A hollow shaft has to enter a 25 mm cylinder bore blind during assembly. This piece goes on its front end, leads it in, and afterwards turns with it without rubbing. Datum: the shaft's front end, z rearward.
- Shaft: 20.05 mm outside from z = 0 to 8.2, then 23.5 mm. A soft seal of 17 mm diameter sits in its mouth and must be kept from coming out.
- A rod passes through. Behind the cushion its thickest part is a 13.8 mm collar, which reaches back to z = -4.
- A cushion ring, 21 mm outside, 17 mm inside and 4 mm long with a 21.7 mm barb, snaps in. Its striking face is at z = -9.
- Air enters the bore at z = 11.4 and must flow forward past this piece to the piston.
- The piston pushes rearward on the cushion with 233 N.

The yearly need is 1,200.

I turn this from 6061 aluminium, 15 mm long. The rear 8 mm is bored to 20 mm and pressed on the shaft with 0.05 mm of interference. An inner shoulder rests on the shaft's end, so the piston's 233 N goes into the shaft and doesn't shift the press fit.

Ahead of the shoulder the bore is 15 mm. That is smaller than the 17 mm seal, which it shuts in, and clears the rod's collar by 0.6 mm a side. The front recess is 21 mm across and 2 mm deep, with a groove for the cushion's barb.

Outside, a 24.4 mm land with a chamfered front edge leads into the bore and then runs 0.3 mm clear. Behind it the diameter drops to 23.5 mm for the air. Four shallow flutes across the land add some passage.

The part in build123d (millimetres):

```python
"""Centring nose. Leads the shaft into the bore, shuts the soft seal in and carries the cushion. The air passes round its land and through its flutes.

z = 0 is the nose's own front end, 7 mm ahead of the shaft's; z runs rearward.
"""

from build123d import *

EDGE, LEAD = 0.3, 0.5  # a broken edge, a lead-in
X_PISTON = 70
PISTON_L = 24
CUSHION_D = 21
CUSHION_L = 4
CUSHION_SUNK = 2
BARB, BARB_GROOVE = 0.35, 1.1  # the cushion snaps into a groove in its seat
LAND_D, AIRWAY_D = 24.4, 23.5  # outside: the land, and the narrower part behind it for the air
X_NOSE = X_PISTON + PISTON_L + CUSHION_L - CUSHION_SUNK
X_SHAFT = 103
X_NOSE_END = 111
NOSE_BORE, NOSE_FLUTES, NOSE_FLUTE_D, NOSE_FLUTE_R = 15, 4, 6, 14.8


class Blend(float):
    """The radius of a square corner, where a plain number is its chamfer."""


def broken(section):
    """The corners (radius, z) of a turned section, with its chamfers worked in; a blend gives its two ends."""
    corners, points = [Vector(p[0] / 2, p[1]) for p in section], []
    for k, (here, given) in enumerate(zip(corners, section)):
        beside = (corners[k - 1], corners[(k + 1) % len(corners)])
        points += [here + (other - here).normalized() * given[2] for other in beside] if len(given) > 2 else [here]
    return [(p.X, p.Y) for p in points]


def half_section(section):
    blends = [p for p in section if isinstance(p[-1], Blend)]
    with BuildSketch(Plane.XZ) as sketch:
        Polygon(*broken([p[:2] if p in blends else p for p in section]), align=None)
        for d, z, radius in blends:
            fillet(sketch.vertices().sort_by_distance((d / 2, z))[0], radius)
    return sketch.sketch


def groove(root, rim, z, width):
    return half_section([(root, z), (rim, z), (rim, z + width), (root, z + width)])


def barb_seat(d, z):
    """Root diameter, place and width of the groove that takes the barb."""
    return d + 2 * BARB + 0.1, z, BARB_GROOVE


NOSE_CATCH = barb_seat(CUSHION_D, CUSHION_SUNK - BARB_GROOVE)
NOSE_SEAT = 20
NOSE_L, NOSE_SHOULDER = X_NOSE_END - X_NOSE, X_SHAFT - X_NOSE
NOSE = [(LAND_D, 0, LEAD), (LAND_D, NOSE_SHOULDER - 2), (AIRWAY_D, NOSE_SHOULDER - 1.4), (AIRWAY_D, NOSE_L, EDGE),
        (NOSE_SEAT, NOSE_L, LEAD), (NOSE_SEAT, NOSE_SHOULDER), (NOSE_BORE, NOSE_SHOULDER),
        (NOSE_BORE, CUSHION_SUNK), (CUSHION_D, CUSHION_SUNK), (CUSHION_D, 0, EDGE)]

with BuildPart() as nose:
    revolve(half_section(NOSE), Axis.Z)
    revolve(groove(CUSHION_D - 1, *NOSE_CATCH), Axis.Z, mode=Mode.SUBTRACT)
    with BuildSketch():
        with PolarLocations(NOSE_FLUTE_R, NOSE_FLUTES):
            Circle(NOSE_FLUTE_D / 2)
    extrude(amount=NOSE_SHOULDER, mode=Mode.SUBTRACT)

result = nose.part
```
